We need the left part of the plinth's front on a floor-standing machine. It hides the frame and feet and keeps swarf from drifting underneath. Measure x from the right face of the tower's plinth, y from the front edge of the floor sheet and z from the shop floor.

The floor sheet's underside is at z = 165. The sill's front face stands at y = 3 and runs from z = 65 to 165. The next skirt begins at x = 621. A levelling foot stands at x = 620, y = 93; its 24 mm hexagon lies between z = 14 and 24, and a spanner must reach it from the front. The skirt is welded to the floor sheet; it carries no load but gets kicked and mopped. We build 120 machines a year.

The room in front of the sill is 3 mm deep, so a flat strip of 3 mm S235 fills it and finishes flush with the floor sheet's edge. It is laser-cut, and the sill behind backs its upper 100 mm against kicks, so no folds are needed.

The strip is 619 mm long. It starts against the tower's plinth and leaves a 2 mm seam to the next skirt. It is 143 mm high, from the floor sheet down to 22 mm above the shop floor, which leaves room for a mop and an uneven floor.

The foot lies right behind the seam, so the recess for the spanner is shared with the next skirt. This strip has its left part: 44 mm long and 12 mm high, with a 4 mm corner radius. It lifts the lower edge to 34 mm, 10 mm above the top of the hexagon.

The model, in CadQuery:

```python
"""Front skirt, drawn lying flat.

x runs as in the brief, y up from the strip's lower edge (22 mm above the shop floor), z from the sill's face to the front.
"""

import cadquery as cq

WALL = 3
PLINTH_LOW, FLOOR_Z = 22, 168
RECESS_W = 90
RECESS_H = 12
SKIRT_SEAM, SEAM_GAP = 620, 2
FOOT_X = (-410, 620, 1290)


def window(x0, x1, y0, y1, r):
    return (
        cq.Workplane("XY", origin=((x0 + x1) / 2, (y0 + y1) / 2, 0))
        .rect(x1 - x0, y1 - y0)
        .extrude(WALL)
        .edges("|Z")
        .fillet(r)
    )


def skirt(start, end, recesses):
    """A strip of the plinth, with recesses where a spanner reaches the feet."""
    strip = (
        cq.Workplane("XY", origin=(start, 0, 0))
        .rect(end - start, FLOOR_Z - WALL - PLINTH_LOW, centered=False)
        .extrude(WALL)
    )
    for x in recesses:
        strip = strip.cut(window(x - RECESS_W / 2, x + RECESS_W / 2, -RECESS_H, RECESS_H, 4))
    return strip


result = skirt(0, SKIRT_SEAM - SEAM_GAP / 2, FOOT_X[1:2])
```
